Open slots in our test machine's aluminium frame collect lint and look unfinished. This piece covers the ones that run between the front and rear posts, a clear length of 910 mm.

The slot's mouth is 8.2 mm wide between lips 2.2 mm thick. Behind the lips it widens to 20 mm, and it is 13.5 mm deep in all. The frame's face beside the mouth is flat.

The cover carries no load. It must go in by hand after the frame is standing, stay put under vibration and wiping, and come out again when someone wants to add a bracket. We'd like it in the machine's blue. Dry room, normal temperatures. Six go on each machine, 360 a year.

It has to hold by itself and still come out, so it snaps behind the slot's lips. PVC is springy enough for that and coloured right through, so scratches don't show. The section is constant, so it comes as extruded cover and is only cut to 910 mm.

A flat top, 11 mm wide and 1 mm thick, hides the 8.2 mm mouth with 1.4 mm to spare on each side. Two legs, each 1 mm thick, go down through the mouth with 0.05 mm of play a side. Below the 2.2 mm lips each leg has a hook that reaches 0.4 mm under the lip.

The hooks taper toward their tips, so thumb pressure squeezes the legs together on the way in. The space between the legs is open below, which leaves them room to bend. The whole section reaches only 3.4 mm into the slot.

CAD program (CadQuery, mm):

```python
"""Slot strip 910."""

import cadquery as cq

LIP = 2.2
STRIP_HALF = [(5.5, 1), (5.5, 0), (4.05, 0), (4.05, -LIP), (4.5, -LIP), (3.9, -3.4), (3.05, -3.4), (3.05, 0)]


def mirrored(half):
    """A whole outline, counter-clockwise, from its right half given from the top down."""
    return half[::-1] + [(-x, y) for x, y in half if x]


length = 910

result = cq.Workplane("YZ").polyline(mirrored(STRIP_HALF)).close().extrude(length)
```
